Design the driving pulley for the waist belt of a robot arm.

- Motor shaft: 19 mm diameter, reaching 35 mm from the motor's mounting face. Its 6 mm key lies from 13 to 34 mm and stands 2.4 mm above the shaft.
- Belt: HTD 5M, 9 mm wide, its middle 24.5 mm from the mounting face.
- The driven pulley has 40 teeth, and the ratio is 1:1. It already guides the belt's edge on the side away from the motor.
- The shaft comes through a 70 mm hole in an 8 mm plate that lies on the mounting face. A ceiling stands 39 mm from that face.
- Torque up to 7.2 N m in both directions, at up to 4,000 rpm.
- It must not creep along the shaft, and must come off for a belt or motor change.
- 1,000 a year.

A 1:1 drive fixes 40 teeth, 62.5 mm across the tips. I turn the blank from 6061, which keeps the inertia on the motor low, then mill the HTD grooves and tumble it to take off burrs.

The toothed face is 11 mm wide, so the belt has 1 mm on each side. One 68 mm flange on the motor side is enough, since the other pulley guides the opposite edge. It also lets the belt slip on from the free end.

A hub 36 mm across and 10 mm long reaches back into the plate's hole and makes room for an M5 set screw opposite the keyway, which stops creep. The key bears over 17 mm: 7.2 N m / 9.5 mm = 758 N on 17 × 2.4 mm is 19 MPa, which is easy for aluminium.

The part in CadQuery (millimetres):

```python
"""Waist motor pulley. Its teeth start at z = 0, 19 mm from the motor's mounting face; Z points away from the motor."""

import math
import cadquery as cq

# Motor
SHAFT = 19
KEY = 6
END_SCREW = 6

# Belt
PITCH = 5
TEETH = 40
FACE = 11
GROOVE = 3.2
DEEP = 2.16
TIP = 0.48
UNDER = 1.14
HUB = (7, 17)
HUB_D = 36
RIM = 2
FLANK = 7

CHAMFER = 0.3


def polar(r, angle):
    return r * math.cos(math.radians(angle)), r * math.sin(math.radians(angle))


def toothed_wheel(tip):
    """HTD grooves: a round root, flared flanks and rounded tips."""
    root = GROOVE / 2
    (x, y), (run, flare) = polar(root, 90 + FLANK), polar(DEEP, FLANK)
    groove = (
        cq.Workplane("XY")
        .moveTo(x, -y)
        .lineTo(x + run, -y - flare)
        .lineTo(x + run, y + flare)
        .lineTo(x, y)
        .threePointArc((-root, 0), (x, -y))
        .close()
        .extrude(FACE)
        .val()
    )
    grooves = (
        cq.Workplane("XY")
        .polarArray(tip - DEEP + root, 0, 360, TEETH)
        .eachpoint(lambda loc: groove.moved(loc))
    )
    return (
        cq.Workplane("XY")
        .circle(tip)
        .extrude(FACE)
        .cut(grooves)
        .edges("|Z")
        .filter(lambda e: math.hypot(e.Center().x, e.Center().y) > tip - 0.001)
        .fillet(TIP)
    )


tip = round(TEETH * PITCH / math.pi - UNDER, 2) / 2
flange = round(tip + RIM + 0.5)
foot = HUB[0] - HUB[1] - RIM
bore, hub, c = SHAFT / 2, HUB_D / 2, CHAMFER

# A turned profile, with its square outer corners chamfered
wheel = (
    cq.Workplane("XZ")
    .polyline([
        (bore, foot + c), (bore + c, foot),
        (hub - c, foot), (hub, foot + c),
        (hub, -RIM),
        (flange - c, -RIM), (flange, -RIM + c),
        (flange, -c), (flange - c, 0),
        (tip, 0),
        (tip, FACE - c), (tip - c, FACE),
        (bore + c, FACE), (bore, FACE - c),
    ])
    .close()
    .revolve(360, (0, 0, 0), (0, 1, 0))
)

# Teeth
gaps = cq.Workplane("XY").circle(tip + 1).extrude(FACE).cut(toothed_wheel(tip))
wheel = wheel.cut(gaps)

# Keyway
keyway = cq.Workplane("XY").box(bore + KEY * 0.45, KEY, 4 * FACE, centered=(False, True, True))
wheel = wheel.cut(keyway)

# Grub screw, through the hub into the bore
grub = (
    cq.Workplane("YZ", origin=(-hub, 0, (foot - RIM) / 2))
    .circle(min(END_SCREW, 5) / 2)
    .extrude(hub)
)
result = wheel.cut(grub)
```
